- The floor between a robot's base and its upper body.
- Datum: the base's centre; x to the left, y to the rear, in mm.
- Below: four posts, 20 mm across with M8 threads, at (±52, −88) and (±92, 152).
- Above: a column foot, 110 mm square, centred at (0, 55), M8 on an 80 mm square.
- Lidar: 76 mm across at (0, −128), M4 from below on a 40 mm square; its lead leaves downwards in the middle.
- A base cover lies 11.65 mm above the deck's top, on M4 standoffs at (±100, −100) and (±105, 30).
- A cable grommet, 88 × 34 mm, at (0, −22).
- Cables are tied up beneath: those that run fore and aft at (±80, 20), (±30, −62) and (0, −62), those that run across at (±78, −116).
- Battery screws below at (±88, 92) must be reachable from above.
- Load: 20 kg and 50 N m from the column. Shoulders 1 m up should barely sway.
- Room on the centre lines: 184 ahead, 215 behind, 230 to each side.
- 100 a year.

Sway decides the thickness, because any tilt of the deck is magnified by a metre of column. Between posts 240 mm apart, a 6.35 mm aluminium plate 236 mm wide turns about 0.003 rad under 50 N m, or 3 mm at the shoulders. At 4.76 mm it would be 2.4 times as much. The stress, about 24 MPa beside the cable window, is no concern.

Sheet 5052-H32 saves weight against steel. It is laser cut and stays flat.

The outline is 338 mm long and tapers at both ends. All holes are cut in one go: 9 mm for the posts and the foot, 4.5 mm for the lidar round a 24 mm hole for its lead, and 7.1 mm for pressed standoffs. Two 12 mm holes let a driver through to the battery screws. Pairs of slots leave bridges for cable ties.

CAD program (build123d, mm):

```python
"""Deck."""

import math
from build123d import *

SIDES = (1, -1)
BOND = 0.15
PLATE = 4.76
THICK = 6.35
CLEAR = {3: 3.4, 4: 4.5, 5: 5.5, 6: 6.6, 8: 9}
STANDOFF_HOLE = {3: 4.2, 4: 7.1}
BATTERY = (160, 100, 95)
BATTERY_Y = 92
BATTERY_POSTS = [(s * (BATTERY[0] / 2 + 8), 0) for s in SIDES]
POSTS = [(s * x, y) for s in SIDES for x, y in ((52, -88), (92, 152))]
DECK_WINDOW = (-22, 84, 30, 10)
GROMMET_WALL = 2
COVER_SCREWS = [(s * x, y) for s in SIDES for x, y in ((100, -100), (105, 30))]
LIDAR_Y = -128
LIDAR_HOLES = 40
BEAM_Y = 30
COLUMN = 40
FOOT_BOLTS = 80
COLUMN_FRONT = BEAM_Y + PLATE
COLUMN_Y = COLUMN_FRONT + COLUMN / 2
BUMPER_TIE = (78, -116)
DECK_TIES = {"wheel": (80, 20), "front": (30, -62), "middle": (0, -62)}


def both_sides(points):
    """A line given for +x, run from -x to +x."""
    return [(-x, y) for x, y in points[::-1] if x] + list(points)


def corners(w, h, x=0, y=0):
    return [(x + i * w / 2, y + j * h / 2) for i in SIDES for j in SIDES]


def bending(t):
    """The inner radius and the k factor of a bend; plate from 6 thick takes a wider one."""
    return (t, 0.38) if t < 6 else (9, 0.43)


def allowance(t):
    radius, k = bending(t)
    return math.pi / 2 * (radius + k * t)


def folded(sketch, t, bends=()):
    """A sheet piece from its blank; the outermost bends come first."""
    with BuildPart() as sheet:
        extrude(sketch, t, dir=(0, 0, 1))
        for heading, distance, up in bends:
            out = Vector(1, 0, 0).rotate(Axis.Z, heading)
            start, end = (Plane(out * (distance + s * allowance(t) / 2), z_dir=out) for s in (-1, 1))
            axis = Axis(start.origin + (0, 0, t * (up > 0) + up * bending(t)[0]), out.cross(Vector(0, 0, up)))
            flange = split(sheet.part, end, Keep.TOP, mode=Mode.PRIVATE)
            split(bisect_by=start, keep=Keep.BOTTOM)
            revolve(sheet.faces().filter_by(start).group_by(Axis((0, 0, 0), out))[-1], axis, 90)
            add(flange.translate(out * -allowance(t)).rotate(axis, 90))
    return sheet.part


def tie_slots(points, t, turn=90):
    """Two slots at each point, which leave a bridge for a cable tie."""
    with BuildSketch() as slots:
        with Locations(*[Pos(at) * Rot(0, 0, turn) * Pos(0, s * math.ceil(t)) for at in set(points) for s in SIDES]):
            SlotCenterToCenter(5, math.ceil(t))
    return slots.sketch


def deck_window(spread):
    y, width, depth, corner = DECK_WINDOW
    with BuildSketch() as window:
        with Locations((0, y)):
            RectangleRounded(width + 2 * spread, depth + 2 * spread, corner + spread)
    return window.sketch


def blank_deck():
    with BuildSketch() as blank:
        Polygon(*both_sides([(50, -170), (118, -112), (118, 130), (102, 168)]), align=None)
        fillet(blank.vertices(), 12)
        add(deck_window(GROMMET_WALL + BOND), mode=Mode.SUBTRACT)
        with Locations((0, LIDAR_Y)):
            Circle(12, mode=Mode.SUBTRACT)
        with Locations(*[(x, BATTERY_Y) for x, _ in BATTERY_POSTS]):  # a driver's way to the battery bar's screws
            Circle(6, mode=Mode.SUBTRACT)
        with Locations(*POSTS, *corners(FOOT_BOLTS, FOOT_BOLTS, 0, COLUMN_Y)):
            Circle(CLEAR[8] / 2, mode=Mode.SUBTRACT)
        with Locations(*corners(LIDAR_HOLES, LIDAR_HOLES, 0, LIDAR_Y)):
            Circle(CLEAR[4] / 2, mode=Mode.SUBTRACT)
        with Locations(*COVER_SCREWS):
            Circle(STANDOFF_HOLE[4] / 2, mode=Mode.SUBTRACT)
        add(tie_slots([(s * x, y) for x, y in DECK_TIES.values() for s in SIDES], THICK), mode=Mode.SUBTRACT)
        add(tie_slots([(s * BUMPER_TIE[0], BUMPER_TIE[1]) for s in SIDES], THICK, 0), mode=Mode.SUBTRACT)
    return blank.sketch, THICK


result = folded(*blank_deck())
```
